The last joint of a robot's thumb. An actuator's rod pulls it to bend it and pushes it straight again, and a pair of links ties its bend to the joint before.

Datum: the pivot; z toward the hand, x toward the thumb's back. All pins are 2 mm and cross the thumb.
- Pivot pin: 20 mm long, fixed in the thumb's cheeks, which are 14.8 mm apart and end 5.5 mm beyond the pivot.
- Rod: a brass eye 4.2 mm wide and 5 mm across, coming from +z. Its pin, 10 mm long and fixed in the eye, lies at x = -10.1, z = -5.6. Force up to 100 N.
- Links: one on each side, 10.9 mm apart inside, turning on a 14 mm pin at x = 4.6, z = 2.0. That pin must be held by this part. The tip bends up to 58° toward -x, and the links' pull then passes 3.6 mm from the pivot.
- The tip should reach 35 to 40 mm past the pivot and be rounded for gripping.
- It fits either hand.
- 120 a year.

Three pins and a rounded pad in one small piece point to laser-sintered PA12, with the holes drilled and reamed afterwards, since sintered holes are too rough for pivots.

The joint end is a lug 10 mm wide, which leaves 0.45 mm to the link on each side. The pivot and rod holes are 2.03 mm and run on their pins; the link hole is 1.95 mm and grips its pin. The rod's pin sits 11.5 mm from the pivot, so 100 N gives at most 1.15 N·m, and 1.0 N·m with the tip straight or fully bent.

A slot 4.4 mm wide takes the brass eye, so the lug holds the rod's pin on both sides. The two walls together are 5.6 mm wide, and the nylon there sees 100 / (2 x 5.6) = 9 MPa.

The other two holes see more. When the thumb is stopped and its tip touches nothing, the links alone hold against the rod. At full bend they pull with 1000 / 3.6 = 278 N, which puts 278 / (2 x 10) = 14 MPa on their pin's hole. The pivot takes both pulls, 378 / (2 x 10) = 19 MPa. Sintered PA12 has a strength of some 45 MPa and stands that.

A soft pivot pin does not. Each half of it carries 189 N between the middles of its seats in lug and cheek, 6.2 mm apart, and as a simple beam it sees 189 x 6.2 / 0.785 = 1490 MPa. A soft dowel yields at some 400 MPa. One hardened right through to 550 HV or more (ISO 8734, type A) yields at some 1600 MPa and just stands it. The designer of the cheeks, who fixes this pin, is asked for that dowel, 2 x 20 mm. The links' pin, 2 x 14 mm, is of the same kind: each half of it carries 139 N between the middles of its seats in lug and link, 3.7 mm apart, and sees 139 x 3.7 / 0.785 = 655 MPa, which would bend a soft dowel too.

Beyond the cheeks the body widens to 17 mm and tapers to a rounded end 38 mm from the pivot. It is symmetrical across the thumb, so one pattern fits both hands.

The model, in build123d:

```python
"""Thumb tip."""

import math
from bisect import bisect
from collections import namedtuple
from functools import cache
from itertools import accumulate
from build123d import *

ADD = Mode.ADD
CUT = Mode.SUBTRACT
FAR = 700  # beyond any piece


def sin(degrees):
    return math.sin(math.radians(degrees))


def cos(degrees):
    return math.cos(math.radians(degrees))


def polar(radius, angle, about=(0, 0)):
    return about[0] + radius * cos(angle), about[1] + radius * sin(angle)


def outline(corners):
    """A face through corners (u, v) or (u, v, radius)."""
    points, runs = [Vector(c[0], c[1]) for c in corners], []
    for k, here in enumerate(points):
        radius = corners[k][2] if len(corners[k]) > 2 else 0
        back, on = (points[k - 1] - here).normalized(), (points[(k + 1) % len(points)] - here).normalized()
        half = back.get_angle(on) / 2
        reach = radius * cos(half) / sin(half)
        runs.append((here + back * reach, here + (back + on).normalized() * (radius / sin(half) - radius), here + on * reach) if radius else (here,))
    return _face(runs)


def belt(circles):
    """The face inside a belt laid anticlockwise round circles (u, v, radius); a negative radius presses it in from outside."""
    normals = []
    for (u0, v0, r0), (u1, v1, r1) in zip(circles, [*circles[1:], circles[0]]):
        normals.append(math.degrees(math.atan2(v1 - v0, u1 - u0) - math.acos((r0 - r1) / math.hypot(u1 - u0, v1 - v0))))
    runs = []
    for k, (u, v, r) in enumerate(circles):
        sweep = (normals[k] - normals[k - 1]) % 360 - (360 if r < 0 else 0)
        runs.append(tuple(Vector(*polar(r, normals[k - 1] + sweep * f, (u, v))) for f in ((0, 0.5, 1) if r else (0,))))
    return _face(runs)


def _face(runs):
    edges = []
    for run, following in zip(runs, [*runs[1:], runs[0]]):
        if len(run) == 3:
            edges.append(Edge.make_three_point_arc(*run))
        if (following[0] - run[-1]).length > 1e-6:
            edges.append(Edge.make_line(run[-1], following[0]))
    return Face(Wire(edges))


def disc(diameter, at=(0, 0)):
    return Face(Wire.make_circle(diameter / 2, Plane((*at, 0))))


def rect(u0, u1, v0, v1, radius=0):
    return outline([(u0, v0, radius), (u1, v0, radius), (u1, v1, radius), (u0, v1, radius)])


ACROSS = {"x": Plane.YZ, "y": Plane.XZ, "z": Plane.XY}
ALONG = {"x": Vector(1, 0, 0), "y": Vector(0, 1, 0), "z": Vector(0, 0, 1)}


def laid(axis, shape, level):
    return Pos(ALONG[axis] * level) * (ACROSS[axis].location * shape)


def prism(axis, face, start=-FAR, end=FAR):
    return Solid.extrude(laid(axis, face, start), ALONG[axis] * (end - start))


def pad(axis, faces, start=-FAR, end=FAR, mode=ADD):
    """Extrudes one sketch or several between two levels of an axis."""
    add([prism(axis, face, start, end) for face in (faces if isinstance(faces, list) else [faces])], mode=mode)


def pocket(axis, faces, start=-FAR, end=FAR):
    pad(axis, faces, start, end, CUT)


def oval(u0, u1, v0, v1, n, count=20):
    """A closed curve in that box; n is 2 for an ellipse, 6 for nearly a rectangle."""
    a, b = (u1 - u0) / 2, (v1 - v0) / 2
    turns = [360 * (k + 1.5) / count for k in range(count)]
    reach = [(abs(cos(t)) ** n + abs(sin(t)) ** n) ** (-1 / n) for t in turns]
    points = [Vector(u0 + a + a * r * cos(t), v0 + b + b * r * sin(t)) for t, r in zip(turns, reach)]
    return Wire([Edge.make_spline(points, periodic=True, parameters=list(range(count + 1)))])


def even(rows, count):
    """Rows at even steps, on curves that pass through the given ones and never overshoot them."""
    steps = [math.hypot(b[0] - a[0], max(abs(v - u) for u, v in zip(a[1:5], b[1:5]))) for a, b in zip(rows, rows[1:])]
    rates = [[(v - u) / h for u, v in zip(a, b)] for a, b, h in zip(rows, rows[1:], steps)]
    slopes = [rates[0], *([2 * p * q / (p + q) if p * q > 0 else 0 for p, q in zip(a, b)] for a, b in zip(rates, rates[1:])), rates[-1]]
    run, out = [0, *accumulate(steps)], []
    for i in range(count):
        s = run[-1] * i / (count - 1)
        k = min(bisect(run, s) - 1, len(steps) - 1)
        t, h = (s - run[k]) / steps[k], steps[k]
        out.append([(1 + 2 * t) * (1 - t) ** 2 * a + t * (1 - t) ** 2 * h * p + t * t * (3 - 2 * t) * b + t * t * (t - 1) * h * q
                    for a, b, p, q in zip(rows[k], rows[k + 1], slopes[k], slopes[k + 1])])
    return out


def lofted(axis, rows, wall=0, ends=(0, 0), count=10):
    """A smooth body through rows (level, u0, u1, v0, v1, n). With a wall it is the room inside; ends move its first and last level inward."""
    def lean(k, i):
        a, b = rows[max(k - 1, 0)], rows[min(k + 1, len(rows) - 1)]
        return min(math.hypot(1, (b[i] - a[i]) / (b[0] - a[0])), 3)
    inner = [[r[0], *(r[i] + wall * lean(k, i) * (1 if i % 2 else -1) for i in range(1, 5)), r[5]] for k, r in enumerate(rows)]
    inner[0][0] += ends[0]
    inner[-1][0] -= ends[1]
    points = 4 * min(round(max(r[5] for r in rows)) + 2, 9)
    return Solid.make_loft([laid(axis, oval(*r[1:], points), r[0]) for r in even(inner, count)])


FINGER_PIN = 2  # the pivot's and the links' are hardened dowels
GRIPPING_HOLE = FINGER_PIN - 0.05  # drilled, in nylon
Digit = namedtuple("Digit", "length root_pin tip_pin push slant half gap")  # pins of the coupling link about root and tip joint; the actuator's lever, and its slant when open
THUMB = Digit(58, (-5.8, 2), (4.6, 2), 11.5, 29, 10.5, 7.4)
THUMB_PUSH_PIN = polar(-THUMB.push, THUMB.slant)
RUNNING_HOLE = FINGER_PIN + 0.03
THUMB_TIP = [(-38, -12, -4, -4, 4, 2), (-35, -14, -0.5, -7, 7, 2.4), (-24, -10, 5, -8.5, 8.5, 3), (-14, -8, 7, -8.5, 8.5, 3.4), (-11, -7.5, 6.8, -7.3, 7.3, 3.4), (-8, -7, 6.5, -7.1, 7.1, 3.4)]


@cache
def make_thumb_tip():
    d = THUMB
    with BuildPart() as tip:
        add(lofted("z", THUMB_TIP, count=8))
        pad("y", belt([(0, 0, 3.5), (*THUMB_PUSH_PIN, 2.8), (-5, -10, 1), (4, -10, 1), (*d.tip_pin, 2.6)]), -5, 5)
        pocket("y", rect(-FAR, -7.2, -8.6, FAR), -2.2, 2.2)
        pocket("y", [disc(RUNNING_HOLE), disc(RUNNING_HOLE, THUMB_PUSH_PIN), disc(GRIPPING_HOLE, d.tip_pin)])
    return tip.part


result = make_thumb_tip()
```
